The black upper body of a driverless sweeper is built from bonded panels, and this one forms its right flank and the roof's edge, meeting the top panel 385 mm from the machine's middle, the tail panel 2,108 mm behind the nose datum, and the lower body along a line that climbs from 866 mm above the road at the front to 1,392 mm at the tail. The lower body's flange rises 30 mm above that line and is glued inside this panel. The panel carries a camera (1,178 mm back, 1,462 high), an antenna on the roof (1,172 back, 435 from the middle) and a stop button (340 back, 1,100 high), each on an M22 stem, and a sensor arm on three M5 screws with a 14 mm cable hole at the front corner. It must let warm air out and keep rain off, in full sun; 150 a year, and no forming tool above €15,000.

A panel two metres long at 150 a year can't pay for an injection mould. It is thermoformed from 5 mm ASA, which keeps its colour in the sun, over a one-sided mould, and a router trims the edges and cuts every opening. Forming stretches the sheet about 1.2 times, which leaves a wall of about 4 mm.

The form suits that process. The flank leans in 2 degrees and turns into the roof through a 90 mm radius, so the sheet doesn't thin at a sharp corner. The same bend makes the long panel stiff.

The camera sits in a dimple 6 mm deep, 58 mm across at its mouth and 40 mm at its floor, which gives its stem a flat seat and still leaves the mould. The M22 fittings get 22.5 mm holes.

Nine slots of 104 × 8 mm and one of 280 × 8 mm are cut for air, about 96 cm² in all. The nine are spaced 14.5 mm apart, which leaves room to bond a rain blade over each. A blade is 9 mm wide and covers the top 2.5 mm of its slot, so the nine leave about 51 cm² open.

The long slot's middle is 1,185 mm above the road, where the slot clears the lower body's flange by about 7 mm; at 1,158 mm the flange would close about its rear 55 mm from behind. Its sill is level, so without a blade over it, rain running down the flank gets in. A tenth blade, of 284 × 9 mm, is therefore asked of the blades' designer, and the flat flank above the slot leaves room to bond it on in the same way; all ten slots then leave about 66 cm² open.

CAD program (build123d, mm):

```python
"""Right roof side."""

import math
from functools import cache
from build123d import *

SKIN = 4
ROOF_LINE = [(54, 800), (77, 936), (120, 1146), (168, 1252), (225, 1328), (302, 1395), (417, 1461), (580, 1512), (780, 1542), (1050, 1566), (1500, 1589), (2220, 1599)]
ROOF_HALF = 587
ROOF_FOOT = 866
ROOF_LEAN = 2
BOW_SPAN, NOSE_BOW, TAIL_BOW = 600, 30, 25  # how far nose, roof and tail fall away at 600 from the middle
ROOF_EDGE_R, ROOF_TAIL_R, ROOF_TAIL, TAIL_LEAN = 90, 35, 2186, 3
WAIST = [(96, 866), (140, 888), (290, 950), (450, 1013), (800, 1135), (1210, 1245), (1685, 1337), (1950, 1376), (2100, 1392)]
ROOF_SEAM_Y, TAIL_SEAM_X = 385, 2108  # the roof is formed in six panels, bonded along these lines
LOUVRE_X, LOUVRE_Z, LOUVRE_LENGTH, LOUVRE_W, LOUVRE_PITCH, LOUVRES = 970, 1281, 104, 8, 14.5, 9
BREATHER_X, BREATHER_Z, BREATHER_LENGTH = 692, 1185, 280  # clears the lower body's flange, which stands 30 above the waist
SIDE_CAMERA_AT = (1178, 1462)
FRONT_CAMERA_Z = 1186
DIMPLE = (58, 40, 6)  # round the front and side cameras: mouth, floor, depth
ANTENNA_X = 1172
ANTENNA_Y = 435
STEM_HOLE = 22.5
SIDE_STOP_AT = (340, 1100)
POD_AT = (-36, 632, 1187)
POD_ANGLE = 40
POD_HOLE = 14
LIDAR_X = 607
BASE = (Align.CENTER, Align.CENTER, Align.MIN)
CUT = Mode.SUBTRACT
UP = (0, 0, 1)
FORE = (-1, 0, 0)
AFT = (1, 0, 0)
LEFT = (0, -1, 0)
RIGHT = (0, 1, 0)
CLEAR = {3: 3.4, 4: 4.5, 5: 5.5, 6: 6.6, 8: 9, 10: 11, 12: 13.5}


def sin(a):
    return math.sin(math.radians(a))


def cos(a):
    return math.cos(math.radians(a))


def tan(a):
    return math.tan(math.radians(a))


def upright(y):
    """The x-z plane at y; it faces left."""
    return Plane.XZ.offset(-y)


def outline(points, plane=Plane.XY):
    """A polygon; a third number rounds that corner."""
    with BuildSketch(plane) as shape:
        with BuildLine():
            Polyline(*[p[:2] for p in points], close=True)
        make_face()
        for p in points:
            if len(p) > 2 and p[2]:
                fillet(shape.vertices().sort_by_distance((p[0], p[1], 0))[0], p[2])
    return shape.sketch


def block(xs, ys, zs, mode=Mode.ADD):
    with Locations((sum(xs) / 2, sum(ys) / 2, sum(zs) / 2)):
        Box(abs(xs[1] - xs[0]), abs(ys[1] - ys[0]), abs(zs[1] - zs[0]), mode=mode)


def pierce(d, planes, depth=12):
    with Locations(*planes):
        Cylinder(d / 2, 2 * depth, mode=CUT)


def mirrored(piece):
    with BuildPart() as other:
        add(mirror(piece, Plane.XZ, mode=Mode.PRIVATE))
    return other.part


def other_side(plane):
    return Plane((plane.origin.X, -plane.origin.Y, plane.origin.Z), x_dir=(-plane.x_dir.X, plane.x_dir.Y, -plane.x_dir.Z), z_dir=(plane.z_dir.X, -plane.z_dir.Y, plane.z_dir.Z))


@cache
def roof_body(inset=0):
    """The black canopy as a solid, inset from its outer face."""
    line = Edge.make_spline([Vector(p) for p in ROOF_LINE])
    stations = [(k / 26) ** 1.4 for k in range(27)]
    marks = [(line @ s, (line % s).rotate(Axis.Z, -90)) for s in stations]
    tail = Plane((ROOF_TAIL - inset, 0, ROOF_FOOT), x_dir=(cos(TAIL_LEAN), 0, sin(TAIL_LEAN)), z_dir=(-sin(TAIL_LEAN), 0, cos(TAIL_LEAN)))
    with BuildPart() as roof:
        for y, drop in ((-BOW_SPAN, NOSE_BOW), (0, 0), (BOW_SPAN, NOSE_BOW)):
            with BuildSketch(upright(y)):
                with BuildLine():
                    top = Edge.make_spline([spot + inward * (drop + inset) for spot, inward in marks], parameters=stations)
                    add(top)
                    Polyline(top @ 1, ((top @ 1).X, 700), ((top @ 0).X, 700), top @ 0)
                make_face()
        loft()
        flanks = [(side * (ROOF_HALF - inset - (z - ROOF_FOOT) * tan(ROOF_LEAN)), z) for side, z in ((-1, 820), (1, 820), (1, 1700), (-1, 1700))]
        extrude(outline(flanks, Plane.YZ), 2300, dir=AFT, mode=Mode.INTERSECT)
        fillet([edge for edge in roof.edges() if edge.length > 2200], ROOF_EDGE_R - inset)
        with BuildSketch(tail):
            with BuildLine():
                ThreePointArc((-TAIL_BOW, -BOW_SPAN), (0, 0), (-TAIL_BOW, BOW_SPAN))
                Polyline((-TAIL_BOW, BOW_SPAN), (200, BOW_SPAN), (200, -BOW_SPAN), (-TAIL_BOW, -BOW_SPAN))
            make_face()
        extrude(amount=900, both=True, mode=CUT)
        fillet([edge for edge in roof.faces().sort_by(Axis.X)[-1].edges() if edge.center().Z > 830], ROOF_TAIL_R - inset)
    return roof.part


@cache
def waist_curve():
    """The line on which the black and the grey panels meet, nearly level at both ends."""
    return Edge.make_spline([Vector(p) for p in WAIST], tangents=[Vector(1, 0.15), Vector(1, 0.08)])


def below_waist(rise=0):
    (front, low), (back, high) = WAIST[0], WAIST[-1]
    with BuildSketch(Plane.XZ) as region:
        with BuildLine():
            add(waist_curve().moved(Pos(0, rise)))
            Polyline((back, high + rise), (2300, high + rise), (2300, 400), (-100, 400), (-100, low + rise), (front, low + rise))
        make_face()
    return region.sketch


def shell_of(body, xs, ys, zs):
    """The wall of a body inside a box."""
    with BuildPart() as wall:
        block(xs, ys, zs)
        add(body(0), mode=Mode.INTERSECT)
        add(body(SKIN), mode=CUT)
    return wall.part


@cache
def skin_plane(body, spot, way, inset=0):
    """The tangent plane where a line leaves a body; its x axis is level, or runs rearward on the roof."""
    hit, normal = max(body(inset).find_intersection_points(Axis(spot, way)), key=lambda found: found[0].dot(Vector(way)))
    return Plane(hit, x_dir=Vector(RIGHT if way == UP else UP).cross(normal), z_dir=normal)


def on_left(body, spot):
    return skin_plane(body, (spot[0], 0, spot[1]), LEFT)


def on_front(body, y, z):
    return skin_plane(body, (LIDAR_X, y, z), FORE)


def on_top(x, y):
    return skin_plane(roof_body, (x, y, 1000), UP)


def camera_planes():
    left = on_left(roof_body, SIDE_CAMERA_AT)
    return [on_front(roof_body, 0, FRONT_CAMERA_Z), left, other_side(left)]


def camera_seats():
    return [plane.offset(-DIMPLE[2]) for plane in camera_planes()]


@cache
def dimpled_body(inset=0):
    """The canopy with the cameras' dimples."""
    mouth, floor, depth = DIMPLE
    flare, reach = (mouth - floor) / 2 / depth, 3 * depth
    seat = floor / 2 + inset * (math.hypot(1, flare) - flare)
    with BuildPart() as roof:
        add(roof_body(inset))
        with Locations(*[plane.offset(-inset) for plane in camera_seats()]):
            Cone(seat, seat + flare * reach, reach, align=BASE, mode=CUT)
    return roof.part


def vent_slots():
    with BuildSketch(Plane.XZ) as slots:
        with Locations(*[(LOUVRE_X, LOUVRE_Z + k * LOUVRE_PITCH) for k in range(LOUVRES)]):
            SlotOverall(LOUVRE_LENGTH, LOUVRE_W)
        with Locations((BREATHER_X, BREATHER_Z)):
            SlotOverall(BREATHER_LENGTH, LOUVRE_W)
    return slots.sketch


def pod_plane():
    """The left sensor arm's axis, from its tip to the roof."""
    return Plane((POD_AT[0], -POD_AT[1], POD_AT[2]), x_dir=(cos(POD_ANGLE), sin(POD_ANGLE), 0), z_dir=UP)


def pod_root(across, up):
    start = pod_plane().from_local_coords((0, across, up))
    return skin_plane(roof_body, tuple(start), tuple(-pod_plane().x_dir))


def pod_screws():
    return [pod_root(-24, 22), pod_root(24, 22), pod_root(0, -32)]


@cache
def roof_side():
    with BuildPart() as panel:
        add(shell_of(dimpled_body, (0, TAIL_SEAM_X), (-700, -ROOF_SEAM_Y), (ROOF_FOOT, 1700)))
        extrude(below_waist(), 700, dir=LEFT, mode=CUT)
        extrude(vent_slots(), 700, dir=LEFT, mode=CUT)
        pierce(STEM_HOLE, [camera_seats()[1], on_top(ANTENNA_X, -ANTENNA_Y)])
        pierce(CLEAR[5], pod_screws())
        pierce(POD_HOLE, [pod_root(0, 0)])
    return panel.part


def side_stop():
    return other_side(on_left(roof_body, SIDE_STOP_AT))


with BuildPart() as panel:
    add(mirrored(roof_side()))
    pierce(STEM_HOLE, [side_stop()])

result = panel.part
```
